A robot's skirt is made of a front and a rear half in 4 mm ABS that meet edge to edge down each side, and this part joins them from inside and keeps the outer faces flush, so that the seam can be filled and painted. The seam runs from 31.5 to 912 mm above the floor, and the skirt's outside there lies 282 mm from the middle at 130 mm up, 246 at 490, 187 at 730 and 150 at 830. An edge trim covers the lowest 3.5 mm, the top 3 mm slip into a waist band, and the wheels' brakes reach 264 mm from the middle, up to 180 mm above the floor; the skirt is lifted by hand and knocked in vans, and 400 parts are needed a year.

The seam follows a double curve, so a flat strip would spring away from the wall and print through the paint. The strap is therefore vacuum formed from ABS to the skirt's inner face, less 0.15 mm for glue. The same plastic as the skirt bonds well and moves with it in heat and cold.

It is 3 mm thick and 40 mm wide, so it laps each half by 20 mm. It runs from 45 to 890 mm, which keeps it clear of the trim and the waist band. Over 845 mm the glue on each half covers 20 × 845 = 16,900 mm². At 1 MPa that holds 17 kN, far above any lift or knock. The width is there to line the halves up, not for strength.

Beside the top of the brakes the strap's inner face lies about 274 mm from the middle, 10 mm outside them. The edges are trimmed square.

CAD program (FreeCAD, mm):

```python
"""Seam strap."""

import math

import FreeCAD as App
import Part
from FreeCAD import Vector

BOND = 0.15  # glue line
SKIRT = tuple((z, -deep, 0, deep, wide, 2.25) for z, deep, wide in (
    (10, 243, 274), (130, 251, 282), (250, 247, 277), (370, 235, 263), (490, 220, 246), (610, 198, 221), (730, 169, 187), (830, 135, 150), (925, 95, 108)))
WALL = 4
LINER = 3
SEAM_STRAP, SEAM_STRAP_Z = 40, (45, 890)


def sin(degrees):
    return math.sin(math.radians(degrees))


def cos(degrees):
    return math.cos(math.radians(degrees))


def circle(diameter, count, start=45):
    return [(diameter / 2 * cos(start + 360 * k / count), diameter / 2 * sin(start + 360 * k / count)) for k in range(count)]


def block(x0, x1, y0, y1, z0, z1):
    return Part.makeBox(x1 - x0, y1 - y0, z1 - z0, Vector(x0, y0, z0))


def eased(rows, count):
    """Rows at even steps on a cubic spline through the given ones."""
    steps = [math.dist(a, b) for a, b in zip(rows, rows[1:])]
    rates = [[(v - u) / h for u, v in zip(a, b)] for a, b, h in zip(rows, rows[1:], steps)]
    slopes = [rates[0], *rates]
    for _ in range(30):
        slopes[0], slopes[-1] = ([(3 * r - s) / 2 for r, s in zip(rates[end], slopes[near])] for end, near in ((0, 1), (-1, -2)))
        for k, (g, h) in enumerate(zip(steps, steps[1:]), 1):
            slopes[k] = [(h * (3 * p - s) + g * (3 * q - t)) / (2 * (g + h)) for p, q, s, t in zip(rates[k - 1], rates[k], slopes[k - 1], slopes[k + 1])]
    out = []
    for i in range(count):
        s, k = i * sum(steps) / (count - 1), 0
        while k < len(steps) - 1 and s > steps[k]:
            s, k = s - steps[k], k + 1
        t, h = s / steps[k], steps[k]
        out.append([(1 + 2 * t) * (1 - t) ** 2 * a + t * (1 - t) ** 2 * h * p + t * t * (3 - 2 * t) * b + t * t * (t - 1) * h * q
                    for a, b, p, q in zip(rows[k], rows[k + 1], slopes[k], slopes[k + 1])])
    return out


def oval(fullness, count=24, start=45):
    """Points round a unit oval: fullness 2 is an ellipse, 3 nearly a rounded square."""
    return [(c / r, s / r) for c, s in circle(2, count, start + 180 / count) for r in [(abs(c) ** fullness + abs(s) ** fullness) ** (1 / fullness)]]


def loop(points):
    curve = Part.BSplineCurve()
    curve.interpolate(Points=points, PeriodicFlag=True, Parameters=[float(k) for k in range(len(points) + 1)])
    return Part.Wire([curve.toShape()])


def lofted(rings, depth):
    """The solid whose surface lies depth under the one through the rings; its ends stay flat."""
    sections, last, count = [], len(rings) - 1, len(rings[0])
    for i, ring in enumerate(rings):
        below, above = rings[max(i - 1, 0)], rings[min(i + 1, last)]
        points = [p - (ring[(k + 1) % count] - ring[k - 1]).cross(above[k] - below[k]).normalize() * depth for k, p in enumerate(ring)]
        if i in (0, last):
            level = sum(p.z for p in points) / count
            points = [Vector(p.x, p.y, level) for p in points]
        sections.append(loop(points))
    return Part.makeLoft(sections, True, False, False, 8)


def skin(rows, depth=0):
    return lofted([[Vector(widest + c * (back - front) / 2 + c * c * ((back + front) / 2 - widest), s * half, z) for c, s in oval(fullness)]
                   for z, front, widest, back, half, fullness in eased(rows, 2 * len(rows))], depth)


def layer(shape, rows, outer, inner):
    """Keeps, of the shape, the layer between two depths under a skin."""
    return shape.common(skin(rows, outer)).cut(skin(rows, inner))


strap = block(-SEAM_STRAP / 2, SEAM_STRAP / 2, 0, 300, *SEAM_STRAP_Z)
strap = layer(strap, SKIRT, WALL + BOND, WALL + BOND + LINER)

result = strap
Part.show(result)
```
